This is the piston of a double-acting hydraulic cylinder that works one arm joint of a demolition robot.

- Cylinder bore: 63 mm, honed.
- Rod: 35 mm diameter, stepped down to a 20 mm neck with an M20 thread. The piston sits on the neck, against the step, whose flat face is 33 mm across. An M20 lock nut holds it. The neck allows 28 mm for the piston.
- Pressure: 18 MPa on either side, so 56 kN pushing and 39 kN pulling.
- No oil may pass between piston and bore, or between piston and rod.
- The rod brings side load and shock from a breaker; metal must not touch the bore.
- Mineral oil, up to about 80 °C.
- Yearly need: 60.

Everything is round about one axis, so I turn it from C45 bar. The body is 62.6 mm in diameter, 0.2 mm clear of the bore all round, and a guide ring carries the side load instead. Its groove is 8 mm wide with a 60 mm floor. The pressure seal has a groove 6 mm wide with a 55 mm floor. Lands of 4 to 5 mm stand beside the grooves.

The hole is 20.1 mm, a close fit on the neck. Oil could still creep along it, so the face against the rod's step has a recess for a 2 mm O-ring, 2.8 mm deep. A 20° lead-in keeps the ring from being cut as the piston is pushed on.

That recess takes area from the face that carries the push. A ring from 24 to 33 mm remains, about 400 mm². Less the pressure on the neck itself, some 50 kN of push passes through it, and the nut's preload comes on top. The nut is tightened to 60 kN, so that the 39 kN pull can't part the piston from the step. Together that is 110 kN, or 275 MPa. C45 bears it, but with little to spare: normalised bar of this size yields at about 300 MPa, so the nut must not be tightened further.

CAD program (CadQuery, mm):

```python
"""Small piston."""

import math
import cadquery as cq


def tan(angle):
    return math.tan(math.radians(angle))


LEAD_IN = 0.5
SMALL = (63, 76, 35, 68)
PISTON_L = 28
ROD_M = 20
SEAL_LEAD_A = 20
PISTON_CORD = 2
RING_SQUEEZE = 0.2
RECESS_LEAD = 0.4  # width of the cone that takes a piston over its O-ring (ISO 3601-2)
SEAL_W = 6
SEAL_H = 4
BAND_W = 8
BAND_H = 1.5


def groove(face, floor, start, width):
    return [(face, start), (floor, start), (floor, start + width), (face, start + width)]


PISTON_SEAL_AT = 4
PISTON_BAND_AT = 15

family = SMALL
length = PISTON_L

bore, hole = family[0] / 2, (ROD_M + 0.1) / 2
r, recess, floor = bore - 0.2, ROD_M / 2 + (1 - RING_SQUEEZE) * PISTON_CORD, length - 1.4 * PISTON_CORD

result = (
    cq.Workplane("XZ")
    .polyline([
        (hole + LEAD_IN, 0), (r - LEAD_IN, 0), (r, LEAD_IN),
        *groove(r, bore - SEAL_H, PISTON_SEAL_AT, SEAL_W),
        *groove(r, bore - BAND_H, PISTON_BAND_AT, BAND_W),
        (r, length - LEAD_IN), (r - LEAD_IN, length),
        (recess + RECESS_LEAD, length), (recess, length - RECESS_LEAD / tan(SEAL_LEAD_A)),
        (recess, floor), (hole, floor), (hole, LEAD_IN),
    ])
    .close()
    .revolve(360, (0, 0, 0), (0, 1, 0))
)
```
